We need the sliding bar that carries a hand jack in a shop press. The pressing force goes straight through the bar by way of a steel pin with a 26.5 mm neck, so the bar only carries the jack and the pull of the return springs.

From the bar's middle:
- the pin is at 0, passing from top to bottom
- M6 screws come up into the jack's base at 44 mm each way
- M6 spring hooks stand at 147 mm each way and pull up with as much as 460 N each
- round cups, 20 mm outside, go in from below at those four places and bear under the bar's top
- the uprights' inner faces are at 235 mm, and a 3 mm guide shoe on each end of the bar needs about 4 mm of air to them

Keep it light, since the springs have to lift it. 3,000 are needed each year.

With no pressing force in it, this can be thin rectangular tube: 60 x 40 x 1.5 in S235, about 1 kg. The springs bend it most, with 460 N x 147 mm = 68 Nm at the middle. Less the pin's hole, the section keeps about 2,300 mm³, so the stress is only about 29 MPa.

The length is 456, which leaves 7 mm at each end for the shoe and its air.

The pin's hole is 27 through both walls. At the four screw and hook positions the top wall has a 6.6 hole for M6. The bottom wall has a 20.5 hole, so that a cup slides in and can be welded there. After sawing, drilling is the only work on the piece.

The model, in build123d:

```python
"""Crossbar."""

from build123d import *

SPRING_X = 147
BAR_L, BAR_W, BAR_H, BAR_R = 456, 60, 40, 4
BAR_T = 1.5
PRESS_NECK_D = 27
JACK_SCREW_X = 44
HOOK_HOLE = 6.6
HOOK_CUP_HOLE = 20.5
CUP_XS = (-SPRING_X, SPRING_X, -JACK_SCREW_X, JACK_SCREW_X)
HANGING = (Align.CENTER, Align.CENTER, Align.MAX)


def box_section(w, h, t, r):
    with BuildSketch() as section:
        RectangleRounded(w, h, r)
        RectangleRounded(w - 2 * t, h - 2 * t, r - t, mode=Mode.SUBTRACT)
    return section.sketch


with BuildPart() as bar:
    extrude(Plane.YZ * box_section(BAR_W, BAR_H, BAR_T, BAR_R), amount=BAR_L / 2, both=True)
    Hole(PRESS_NECK_D / 2)
    with Locations(*[(x, 0) for x in CUP_XS]):
        Hole(HOOK_HOLE / 2)
        Cylinder(HOOK_CUP_HOLE / 2, BAR_H, align=HANGING, mode=Mode.SUBTRACT)

result = bar.part
```
